Two cabinet doors meet on this post, which stops them and gives their latches something to hook behind. It stands between a rail below and a header above, 496 mm apart, and is welded to both.

Take the doors' outer face as datum. Their folded edges end 20 mm behind it, and the latch cams turn in a plane that starts 40 mm behind it. The free edges stand 1 mm either side of the post's centre line. Each latch spindle is 62 mm from that line, and its cam reaches 56 mm toward it. The spindles are 250 mm above the lower rail.

Allow for 300 N of pull on a shut handle. The cabinet is used outdoors, and 40 posts are needed yearly.

Door edges at 20 mm and cams at 40 mm leave exactly 20 mm for the post's depth. Its width is free. At 40 mm, both folded edges land well on the front face, and each cam, whose tip stops 6 mm from the centre line, hooks 14 mm behind the rear face.

A stock S235 tube of 40 × 20 × 2 mm gives both sizes without machining. It is sawn to 496 mm, welded at both ends and powder coated with the frame. It needs no holes, since doors and cams only bear on it.

A 300 N pull near mid-height bends it with 300 × 496 / 4 = 37 N m. Over about 1,340 mm³ that is 28 MPa, far below the 235 MPa at which the steel yields. Even with ends free to tilt, the post gives only 300 × 496³ / (48 × 210,000 × 13,400) = 0.27 mm, so it stays stiff enough for the latch to feel firm.

The part in FreeCAD (millimetres):

```python
"""Latch post."""

import FreeCAD as App
import Part
from FreeCAD import Vector

HEIGHT = 916
TUBE, FLAT_TUBE, TUBE_WALL, TUBE_R = 40, 20, 2, 4
MID_Z = 360


def rounded_bar(length, w, h, r):
    """Solid bar along Z about the origin, with its long edges rounded."""
    bar = Part.makeBox(w, h, length, Vector(-w / 2, -h / 2, -length / 2))
    long_edges = [e for e in bar.Edges if e.BoundBox.ZLength > length / 2]
    return bar.makeFillet(r, long_edges)


def tube(length, w, h):
    """Hollow section along Z about the origin; w lies along X."""
    outer = rounded_bar(length, w, h, TUBE_R)
    inner = rounded_bar(length, w - 2 * TUBE_WALL, h - 2 * TUBE_WALL, TUBE_R - TUBE_WALL)
    return outer.cut(inner)


HALF = TUBE / 2
LATCH_POST_L = HEIGHT - TUBE - MID_Z - HALF

post = tube(LATCH_POST_L, FLAT_TUBE, TUBE)

result = post
Part.show(result)
```
